Design the chassis of a wheeled surgical robot that weighs 650 kg, 20 a year. Measure from a datum on the centre line, x forward. Four swivel castors bolt underneath at x = -400 and 435, y = ±250, each with four M8 screws on 80 × 60 mm. On top stands a mast whose foot takes six M12 screws at x = -170, 20 and 80, y = ±150; it brings down about 3 kN and a forward moment of 1.7 kN m. A 206 kg ballast stack sits on top with two M16 screws at x = -352.5, y = ±150. A skirt below takes six M5 screws at x = -250, 20 and 290, y = ±323. Six electrical units and an earth lug sit on top with M5 screws, and the castors' leads come up at (150, 40). The cover around the chassis leaves x = -520 to 555 and 674 mm of width.

Everything heavy on the cart meets here, so I make it one flat plate that needs no welding: S235, 25 mm thick, 1,035 × 670 mm, laser cut, then drilled and tapped. If the front castors ever carried the whole 6.4 kN, the section at the mast's front screws would see 6,400 × 355 / 67,300 = 34 MPa, far below the 225 MPa that S235 yields at in this thickness.

The thickness also lets every screw thread straight into the plate, so no nuts have to be reached from below. The castors' M8 threads are 14 mm deep and stay blind; the M12 and M16 threads go right through. The corners are rounded to 40 mm. A 25 mm hole passes the castors' leads. The plate's own 136 kg lies just above the wheels, where weight helps against tipping.

The model, in build123d:

```python
"""Chassis."""

import math
from functools import cache
from build123d import *

PITCH = {2: 0.4, 2.5: 0.45, 3: 0.5, 4: 0.7, 5: 0.8, 6: 1, 8: 1.25, 10: 1.5, 12: 1.75, 16: 2}  # ISO 261 coarse
SKIRT_Z = (30, 105)
CHASSIS_X = (-500, 535)
CHASSIS_HALF = 335
PLATE_T = 25
BALLAST_X = (-490, -215)
CHASSIS_TOP = SKIRT_Z[1] + PLATE_T
CASTOR_WAY = (150, 40)  # the hole that the castors' leads come up through
ADD = Mode.ADD
CUT = Mode.SUBTRACT
X = Vector(1, 0, 0)
Z = Vector(0, 0, 1)
HERE = Location()
STANDING = (Align.CENTER, Align.CENTER, Align.MIN)


def aim(point, way):
    """A frame at point whose z runs along way."""
    way = Vector(way).normalized()
    across = Z if abs(way.X) > 0.9 else X
    return Plane(Vector(point), across - way * across.dot(way), way).location


def grid(xs, ys, zs):
    xs, ys, zs = (v if isinstance(v, (tuple, list)) else [v] for v in (xs, ys, zs))
    return [Vector(x, y, z) for x in xs for y in ys for z in zs]


def both(size, about=0):
    return about - size, about + size


def shifted(points, step):
    return [Vector(p) + step for p in points]


def rods(d, points, way, length, mode=ADD, at=HERE):
    with Locations(*(at * aim(p, way) for p in points)):
        Cylinder(d / 2, length, align=STANDING, mode=mode)


def holes(d, points, way, depth, at=HERE):
    rods(d, points, way, depth, CUT, at)


def tapped(m, points, way, depth, at=HERE):
    """Blind threads, with the tap drill's run-out below them."""
    holes(m, points, way, depth, at)
    holes(round(m - PITCH[m], 1), points, way, depth + 2.5 * PITCH[m], at)


def outline(corners, plane=Plane.XY):
    """A face through corners (u, v) or (u, v, radius)."""
    ring = [(plane.from_local_coords(c[:2]), c[2] if len(c) > 2 else 0) for c in corners]
    net, edges = control_points(ring), []
    for k, (a, corner, b, weight) in enumerate(net):
        if ring[k][1]:
            edges.append(Edge.make_three_point_arc(a, (a + b + corner * 2 * weight) / (2 + 2 * weight), b))
        if (b - net[(k + 1) % len(net)][0]).length > 1e-5:
            edges.append(Edge.make_line(b, net[(k + 1) % len(net)][0]))
    return Face(Wire(edges))


def plate(corners, low, high, plane=Plane.XY, mode=ADD):
    """That outline, extruded from low to high along the plane's normal."""
    extrude(outline(corners, plane.offset(low)), high - low, dir=plane.z_dir, mode=mode)


def rectangle(us, vs, r=0):
    return [(us[0], vs[0], r), (us[1], vs[0], r), (us[1], vs[1], r), (us[0], vs[1], r)]


def control_points(ring):
    """For each corner (point, radius) of a ring: where its arc starts, the corner, where it ends, and the arc's weight."""
    count, net = len(ring), []
    sides = [[ring[(k + step) % count][0] - p for step in (-1, 1)] for k, (p, _) in enumerate(ring)]
    halves = [math.radians(a.get_angle(b)) / 2 for a, b in sides]
    runs = [r / math.tan(half) for (_, r), half in zip(ring, halves)]
    for k, ((p, r), (a, b)) in enumerate(zip(ring, sides)):
        run = r and runs[k] * min(1, 0.98 * a.length / (runs[k] + runs[k - 1]), 0.98 * b.length / (runs[k] + runs[(k + 1) % count]))
        net.append((p + a.normalized() * run, p, p + b.normalized() * run, math.sin(halves[k])))
    return net


SKIRT_SCREWS = grid((-250, 20, 290), both(CHASSIS_HALF - 12), SKIRT_Z[1])
CART_CASTORS = grid((-400, 435), both(250), SKIRT_Z[1])


def castor_screws(z):
    return grid(both(40), both(30), z)


def case_screws(length, z=0):
    return grid(both(length / 2 + 9), 0, z)


CASES = {
    "Mains supply": ((280, 130, 85), 4200, "medical power supply 230 V to 48 V 1500 W, fanless"),
    "Battery": ((260, 170, 100), 6500, "LiFePO4 battery pack 48 V 12 Ah with protection, thermistor and charger"),
    "Computer": ((240, 200, 70), 3400, "fanless control and video computer 24 V 60 W"),
    "Lift drive": ((150, 100, 40), 600, "servo drive 48 V 20 A with brake output and safe torque off"),
    "Contactor": ((110, 90, 80), 700, "two-channel safety relay with contactor 48 V 40 A"),
    "Converter": ((150, 100, 40), 650, "DC converter 48 V to 24 V 480 W"),
    "Distributor": ((130, 90, 36), 350, "bus distributor 48 V and 24 V, five ways, 3 A slow fuses, with CAN terminators"),
    "Console supply": ((160, 110, 50), 1200, "medical power supply 230 V to 24 V 600 W, fanless"),
}
CART_CASES = {"Mains supply": (340, -235), "Battery": (340, -65), "Computer": (340, 160), "Lift drive": (-20, 250), "Contactor": (-110, -250), "Converter": (70, -250)}
CART_EARTH = Vector(165, -160, CHASSIS_TOP)
FOOT_SCREWS, BALLAST_SCREWS = grid((-170, 20, 80), both(150), CHASSIS_TOP), grid(sum(BALLAST_X) / 2, both(150), 0)


@cache
def make_chassis():
    with BuildPart() as chassis:
        plate(rectangle(CHASSIS_X, both(CHASSIS_HALF), 40), SKIRT_Z[1], CHASSIS_TOP)
        holes(12, FOOT_SCREWS, -Z, PLATE_T)
        holes(16, shifted(BALLAST_SCREWS, Z * CHASSIS_TOP), -Z, PLATE_T)
        tapped(8, [p + q for p in CART_CASTORS for q in castor_screws(0)], Z, 14)
        tapped(5, SKIRT_SCREWS, Z, 11)
        tapped(5, [CART_EARTH], -Z, 11)
        holes(25, [(*CASTOR_WAY, CHASSIS_TOP)], -Z, PLATE_T)
        tapped(5, [p + Vector(*at) for name, at in CART_CASES.items() for p in case_screws(CASES[name][0][0], CHASSIS_TOP)], -Z, 10)
    return chassis.part


result = make_chassis()
```
